Top of a spring-return air actuator: it forms the cylinder and holds down two springs. Zero is the housing's rim; mm.

- Housing: socket radius 40.7, down to -8.5. Below that the wall's radius is 40.2, narrowing to 40 at the floor, at -26; 24 radial ribs, 2 to 2.5 thick, every 15°, reach in to radius 38.
- A screwed ring bears down at 3.5, from radius 41.05 to 42.95, and ends at 8. Turning it must not turn the cap.
- Piston: 74.7 diameter, 68 x 3.5 O-ring between -4.1 and 0.3 when shut. Its top edge must stop at 9 after a 6.4 stroke.
- Springs, 55 and 40 outside (the inner one 31 inside), end at 33.5.
- A marker, up to 10.7 diameter, passes through the top.

Air at 7 bar and liquid below lift it with 4,400 N. Acid fumes outside. The valve may be 146.8 high and the rim lies at 108.5, so the cap may rise to 38.3. 5,000 a year.

Fumes and the load suit PVDF. The cap is injection moulded with stock in its bore; cylinder, spigot and groove are then turned in one chucking, because a sliding seal wants no draft.

The cylinder is 75 mm across, from -5 to a shoulder at 9 that stops the piston. The spigot, 81.2 mm across, carries a 78 x 2 O-ring squeezed 25%. A flange 3.5 mm thick lies under the ring.

Eight lugs, 7 mm wide and pointed, reach 17 mm below the spigot and stand between the housing's ribs, so the ring's friction can't turn the cap once they engage.

A well of 28.3 mm radius centres the outer spring, and a short collar inside the roof the inner one. The roof is domed, 38.3 mm high at its middle, and twelve ribs run from it to the shoulder to take the springs' push. The 11.4 mm hole leaves the marker free and lets the spring room breathe.

The part in build123d (millimetres):

```python
"""Cap."""

from math import radians, tan
from build123d import *

HEIGHT = 146.8
CORE_DRAFT = tan(radians(0.6))
PLAY = 0.1  # a side, off the inner part of a fit
HEAD_TOP = 108.5
SOCKET_R = 40.7
RING_R = 48
COLLAR_R, COLLAR_TOP, CONE_R, SHOULDER_R, SHOULDER_H = 40.8, 10, 40.2, 38, 24.5
DOME_R, DOME_EDGE, CAP_H, EYE_R = 33, 37, HEIGHT - HEAD_TOP, 5.7
CAP_RIBS, CAP_RIB_T, CAP_RIB_R, CAP_PHASE = 12, 2.8, 35.3, 5
FLANGE_R = 42.8
FLANGE_T = 3.5
FLANGE_EDGE = 0.6
SPIGOT_L = 8
CYLINDER_R, CYLINDER_TOP, STOP_R, WELL_R, WELL_TOP = 37.5, 9, 35.2, 28.3, 33.5
MOUTH_W, MOUTH_L = 0.8, 3  # lead-in for the piston's seal
LUGS, LUG_W, LUG_L, LUG_POINT = 8, 7, 17, 3
PILOT_R = 15.2
PILOT_H = 6
CAP_GROOVE = (39.2, -4.7, 2.7)


def section(*corners, plane=Plane.XZ):
    """A closed outline through (radius, height) corners; a third number rounds that corner."""
    with BuildSketch(plane) as sketch:
        Polygon(*[corner[:2] for corner in corners], align=None)
        for u, v, radius in (corner for corner in corners if len(corner) == 3):
            fillet(sketch.vertices().sort_by_distance((u, v, 0))[0], radius)
    return sketch.sketch


def band(r0, r1, z, height):
    return section((r0, z), (r1, z), (r1, z + height), (r0, z + height))


def rib(outline, thickness, toward):
    """A radial rib that thins to thickness at its top (toward 1) or at its bottom (toward -1)."""
    box = outline.bounding_box()
    low, high = [thickness / 2 + box.size.Z * CORE_DRAFT, thickness / 2][::toward]
    with BuildPart() as part:
        extrude(outline, thickness, both=True)
        taper = section((-low, box.min.Z), (low, box.min.Z), (high, box.max.Z), (-high, box.max.Z), plane=Plane.YZ)
        extrude(taper, RING_R, both=True, mode=Mode.INTERSECT)
    return part.part


def cap_blank(stock=0):
    """The cap without its groove. The spring room breathes through the gap round the marker."""
    spigot, bore, lean, ledge = SOCKET_R - PLAY + stock, CYLINDER_R - stock, stock / 2, SHOULDER_H - 3
    with BuildPart() as cap:
        revolve(section((bore + MOUTH_W, -SPIGOT_L), (spigot - lean, -SPIGOT_L), (spigot, 0), (FLANGE_R, 0),
                        (FLANGE_R - 0.05, FLANGE_T, FLANGE_EDGE), (COLLAR_R + 0.1, FLANGE_T), (COLLAR_R, COLLAR_TOP, 0.7),
                        (CONE_R, COLLAR_TOP + 0.4), (SHOULDER_R, SHOULDER_H, 3), (DOME_R, SHOULDER_H + 0.5),
                        (DOME_R - 1, DOME_EDGE, 5), (PILOT_R, CAP_H, 100), (EYE_R + 0.1, CAP_H, 1.5), (EYE_R, WELL_TOP),
                        (WELL_R, WELL_TOP, 0.7), (WELL_R + 0.6, ledge, 1.5), (STOP_R - 0.7, ledge, 1),
                        (STOP_R, CYLINDER_TOP), (bore, CYLINDER_TOP), (bore + lean, MOUTH_L - SPIGOT_L)))
        # Pilot for the inner spring
        revolve(section((PILOT_R - 2.5, WELL_TOP), (PILOT_R, WELL_TOP), (PILOT_R - 0.3, WELL_TOP - PILOT_H, 1),
                        (PILOT_R - 2.3, WELL_TOP - PILOT_H)))
        with PolarLocations(0, CAP_RIBS):
            add(cap_rib(ledge + 1))
        with PolarLocations(0, LUGS, -CAP_PHASE):
            add(cap_lug())
    return cap.part


def cap_lug():
    """It finds its way between two of the housing's ribs, so that the ring can't turn cap and piston."""
    inner, outer, tip, half = CYLINDER_R + MOUTH_W + PLAY, SOCKET_R - 0.65, -SPIGOT_L - LUG_L, LUG_W / 2
    lean = LUG_L * CORE_DRAFT
    side = [(0.5, tip), (half - lean, tip + LUG_POINT), (half, -SPIGOT_L)]
    with BuildPart() as lug:
        revolve(section((inner + lean, tip), (outer - lean, tip), (outer, -SPIGOT_L), (inner, -SPIGOT_L)))
        extrude(section(*side, *[(-y, z) for y, z in side[::-1]], plane=Plane.YZ), RING_R, mode=Mode.INTERSECT)
    return lug.part


def cap_rib(foot):
    with BuildPart() as part:
        add(rib(section((WELL_R + 2, foot), (SHOULDER_R + 0.2, foot), (CAP_RIB_R, DOME_EDGE, 4),
                        (WELL_R - 4, DOME_EDGE + 0.4), (WELL_R - 4, WELL_TOP + 1), (WELL_R + 1, WELL_TOP + 1)), CAP_RIB_T, 1))
        crest = part.faces().filter_by(GeomType.CYLINDER)[0]
        fillet(crest.edges().filter_by(GeomType.LINE, reverse=True), 0.8)
    return part.part


with BuildPart() as cap:
    add(cap_blank())
    revolve(band(SOCKET_R, *CAP_GROOVE), mode=Mode.SUBTRACT)

result = cap.part
```
